One of two fore-and-aft members at the top of an underwater crawler's frame. It takes half the crane's pull and carries foam blocks. Positions run from the middle of its length.

- Ends: it fits between two cross bars of 40 mm square aluminium tube, whose facing sides lie at ±290 mm.
- Lifting lug: lies on the outboard side, with two M10 bolts at ±25 mm, level with the bars' centre line. It pulls up with 2,250 N.
- Foam blocks: rest on top, held by vertical M10 bolts at ±122 and ±274 mm.
- A 40 mm square aluminium cross tube joins the inboard side, 144 mm ahead of the middle.
- Environment: seawater to 300 m, then back on deck.
- Quantity: 24 a year.

The rail is a beam 580 mm long with the lift at its middle. Each lug bolt brings 1,125 N, 265 mm from the nearer end, so the moment is at most 298 N m. A 40 × 4 mm square tube, less the lug's holes, has a section modulus of about 6,200 mm³, which gives 48 MPa. 6061-T6 tube matches the bars and welds to them with plain square cuts.

Tightening the lug bolts would squeeze the hollow section. Their holes are therefore opened to 16.5 mm in the inboard wall, so that a sleeve can go in and bear on the outboard wall. The foam bolts pass through plain 11 mm holes.

Both ends are closed by welding. Two 9 mm holes underneath, at ±200 mm, let the tube flood on the way down and drain on deck. It is sawn and drilled in a jig.

The model, in build123d:

```python
"""Top rail. It lies along X from the middle of its length, with Z up; its inboard side looks to -Y, here called FRONT."""

from functools import cache
from build123d import *

UP = (0, 0, 1)
DOWN = (0, 0, -1)
LEFT = (1, 0, 0)
REAR = (0, 1, 0)
FRONT = (0, -1, 0)
UNDER = (Align.CENTER, Align.CENTER, Align.MAX)
CLEAR = {2: 2.4, 3: 3.4, 4: 4.5, 5: 5.5, 6: 6.6, 8: 9, 10: 11}
TUBE, TUBE_WALL = 40, 4
HALF = TUBE / 2
HOOP_Y = 310
CRUSH_D, CRUSH_PLAY = {8: 12, 10: 16}, 0.5  # sleeves that keep M8 and M10 bolts from crushing the tubes
DRAIN_D = 9
TOP_DRAIN_Y = 200
TOP_FLOAT_YS = (-274, -122, 122, 274)
LUG_BOLT_Y = 25


def place(origin, out=UP, along=None):
    """A place whose Z points out and whose X runs along."""
    return Plane(origin=tuple(origin), x_dir=along or (REAR if abs(out[0]) > 0.9 else LEFT), z_dir=out).location


def drill(points, d, depth, out=UP):
    """Holes into the piece being built, from a face that looks out."""
    with Locations(*[place(p, out) for p in points]):
        Cylinder(d / 2, depth, align=UNDER, mode=Mode.SUBTRACT)


@cache
def tube_length(start, end, start_mitre=0, end_mitre=0):
    """Square tube along X; a mitred end is longer on the +Y side."""
    with BuildPart() as part:
        with BuildSketch(Plane.YZ.offset(start - HALF * bool(start_mitre))):
            Rectangle(TUBE, TUBE)
            Rectangle(TUBE - 2 * TUBE_WALL, TUBE - 2 * TUBE_WALL, mode=Mode.SUBTRACT)
        extrude(amount=end - start + HALF * (bool(start_mitre) + bool(end_mitre)))
        if start_mitre:
            split(bisect_by=Plane((start, 0, 0), z_dir=(1, 1, 0)))
        if end_mitre:
            split(bisect_by=Plane((end, 0, 0), z_dir=(-1, 1, 0)))
    return part.part


def across_z(xs, d):
    drill([(x, 0, HALF) for x in xs], d, TUBE)


def drains(xs):
    drill([(x, 0, -HALF) for x in xs], DRAIN_D, TUBE_WALL, DOWN)


def sleeved(xs, bolt, out, sleeve=None):
    """Bolt holes whose sleeve goes in through the wall that looks out, and bears on the other."""
    mouths = [Vector(x, 0, 0) + HALF * Vector(out) for x in xs]
    drill(mouths, CLEAR[bolt], TUBE, out)
    drill(mouths, (sleeve or CRUSH_D[max(bolt, 8)]) + CRUSH_PLAY, TUBE_WALL, out)


with BuildPart() as part:
    add(tube_length(HALF - HOOP_Y, HOOP_Y - HALF))
    across_z(TOP_FLOAT_YS, CLEAR[10])
    sleeved([-LUG_BOLT_Y, LUG_BOLT_Y], 10, FRONT)
    drains([-TOP_DRAIN_Y, TOP_DRAIN_Y])

result = part.part
```
